A delivery robot's drive wheel has its motor inside, and this fixed axle carries wheel and motor. Measured outward from the inner face of the inner bearing, that bearing (20 × 42 × 12) sits at 0 to 12 and the outer one (17 × 35 × 10) at 44 to 54, each with a shim of about 0.5 mm on the side facing the motor. The stator is pressed on: its 22 mm bore, 0.02 under size and with a flat 9.5 mm from its centre, sits from 33 to 43. A seal for a 20 mm shaft runs at −7 to −2. A split clamp with a slot 20.2 wide grips the inner end from −43 to −11, its jaws 16 mm apart. Leads of 6, 4 and 3 mm must pass from the motor, above the axle at 29, to the inner end, through an oblong grommet 18 × 13 and inside a sleeve of 12 mm outside diameter. The tyre's middle, at 29.5, takes 930 N on sills; the motor reacts with 20 N m. We need 400 a year.

The leads decide the shape: the axle has to be hollow where it is also clamped. A 12 mm bore from the inner end takes the sleeve, and a slot 13 wide and 18 long lets the leads in from the top, through the 26 mm collar where there is most metal.

The weakest section is at the clamp's edge, with 16 mm across the flats and the bore inside. Its section modulus is about 536 mm³, so 930 N × 40.5 mm gives 70 MPa. The motor's 20 N m adds about 26 MPa of shear in the 2 mm wall under the flats; together that is about 83 MPa, well within C45.

It is turned from both ends. The collar between 12.5 and 33 locates the inner bearing's shim on one side and the stator on the other. Two flats, 32 long, stop it turning in the clamp, and a single flat does the same for the stator, which its press fit keeps from sliding off. The seats are ground after milling, with the journals 0.01 under the bearings' bores, as the inner rings stand still and must slide on. No grinding wheel can cut a sharp corner: at the shoulders at 12.5, 33 and 43.5, shims and stator would ride on the few tenths of radius that it leaves. So each of the three seats ends at its shoulder in a relief groove, 1 mm wide and 0.2 mm deep, turned with a tool whose 0.1 mm corners stay below the seat. The stator still grips on 9 of its 10 mm. At 12.5 the groove leaves 19.6 mm around the bore, a section modulus of about 634 mm³; the outer bearing's share of the load, 508 N × 37.5 mm, bends it with 30 MPa, so the clamp's edge stays the weakest section.

The model, in build123d:

```python
"""Axle. Fixed and hollow; the leads leave by the slot and the bore. z runs outward from the inner bearing's inner face, and x points up"""

from math import radians, sin, tan
from build123d import *

HUB_FLOOR = 44
INNER_BEARING, OUTER_BEARING = (20, 42, 12), (17, 35, 10)  # 6004 and 6003: bore, outside, width
SHIM_T = 0.5
AXLE_FROM, AXLE_FLATS, FLATS_TO, COLLAR_D, STATOR_SEAT_D, STATOR_FLAT, STATOR_FROM = -43, 16, -11, 26, 22, 9.5, 33
AXLE_BORE, AXLE_BORE_TO, LEAD_SLOT_W, LEAD_SLOT, LEAD_SLOT_FLOOR = 12, 24, 13, (14, 32), 0.5
LEAD_IN = 0.5
RELIEF_W, RELIEF_DEPTH = 1, 0.2  # the grinding wheel runs out in these grooves


def outline(*corners):
    """A face through corners (x, y) or (x, y, radius)."""
    points, runs = [Vector(c[0], c[1]) for c in corners], []
    for k, (corner, here) in enumerate(zip(corners, points)):
        back, ahead = (points[k - 1] - here).normalized(), (points[(k + 1) % len(points)] - here).normalized()
        radius, half = corner[2] if len(corner) > 2 else 0, radians(back.get_angle(ahead)) / 2
        reach = radius / tan(half)
        runs.append((here + back * reach, here + (back + ahead).normalized() * (radius / sin(half) - radius), here + ahead * reach) if radius else (here,))
    edges = []
    for run, following in zip(runs, runs[1:] + runs[:1]):
        if len(run) == 3:
            edges.append(Edge.make_three_point_arc(*run))
        if (following[0] - run[-1]).length > 1e-6:
            edges.append(Edge.make_line(run[-1], following[0]))
    face = Face(Wire(edges))
    return face if face.normal_at().Z > 0 else -face


def drill_point(d):
    return d / 2 / tan(radians(59))


def turned(*corners):
    """A solid of revolution about z through corners (radius, z) or (radius, z, fillet)."""
    with BuildPart() as body:
        with BuildSketch(Plane.XZ):
            add(outline(*corners))
        revolve(axis=Axis.Z)
    return body.part


def side_plane(x):
    """Sketch x and y are the part's y and z."""
    return Plane.YZ.offset(x)


def relief(radius, shoulder, way):
    """Corners of the groove that ends a ground seat at its shoulder; way is where the seat lies from there."""
    edge, floor = shoulder + way * RELIEF_W, radius - RELIEF_DEPTH
    return (radius, edge), (floor, edge), (floor, shoulder)


SIDES = (-1, 1)
AXLE_TO = HUB_FLOOR + OUTER_BEARING[2]
INNER_JOURNAL_R, OUTER_JOURNAL_R = ((bearing[0] - 0.01) / 2 for bearing in (INNER_BEARING, OUTER_BEARING))  # g6, as the inner rings stand
COLLAR_FROM, STATOR_TO = INNER_BEARING[2] + SHIM_T, HUB_FLOOR - SHIM_T
AXLE_INNER = [(INNER_JOURNAL_R - 1, AXLE_FROM), (INNER_JOURNAL_R, AXLE_FROM + 1), *relief(INNER_JOURNAL_R, COLLAR_FROM, -1), (COLLAR_D / 2, COLLAR_FROM)]
AXLE_OUTER = [(OUTER_JOURNAL_R - LEAD_IN, AXLE_TO), (OUTER_JOURNAL_R, AXLE_TO - LEAD_IN), *relief(OUTER_JOURNAL_R, STATOR_TO, 1), (STATOR_SEAT_D / 2 - LEAD_IN, STATOR_TO),
              (STATOR_SEAT_D / 2, STATOR_TO - LEAD_IN), *relief(STATOR_SEAT_D / 2, STATOR_FROM, 1), (COLLAR_D / 2, STATOR_FROM)]

with BuildPart() as axle:
    add(turned(*AXLE_INNER, *reversed(AXLE_OUTER), (0, AXLE_TO), (0, AXLE_BORE_TO + drill_point(AXLE_BORE)), (AXLE_BORE / 2, AXLE_BORE_TO), (AXLE_BORE / 2, AXLE_FROM)))
    with BuildSketch(Plane.XZ):
        for side in SIDES:
            add(outline((side * AXLE_FLATS / 2, AXLE_FROM), (side * COLLAR_D, AXLE_FROM), (side * COLLAR_D, FLATS_TO), (side * AXLE_FLATS / 2, FLATS_TO)))
        add(outline((STATOR_FLAT, STATOR_FROM), (COLLAR_D, STATOR_FROM), (COLLAR_D, HUB_FLOOR), (STATOR_FLAT, HUB_FLOOR)))
    extrude(amount=COLLAR_D, both=True, mode=Mode.SUBTRACT)
    with BuildSketch(side_plane(LEAD_SLOT_FLOOR)):
        with Locations((0, sum(LEAD_SLOT) / 2)):
            SlotOverall(LEAD_SLOT[1] - LEAD_SLOT[0], LEAD_SLOT_W, rotation=90)
    extrude(amount=COLLAR_D, mode=Mode.SUBTRACT)

result = axle.part
```
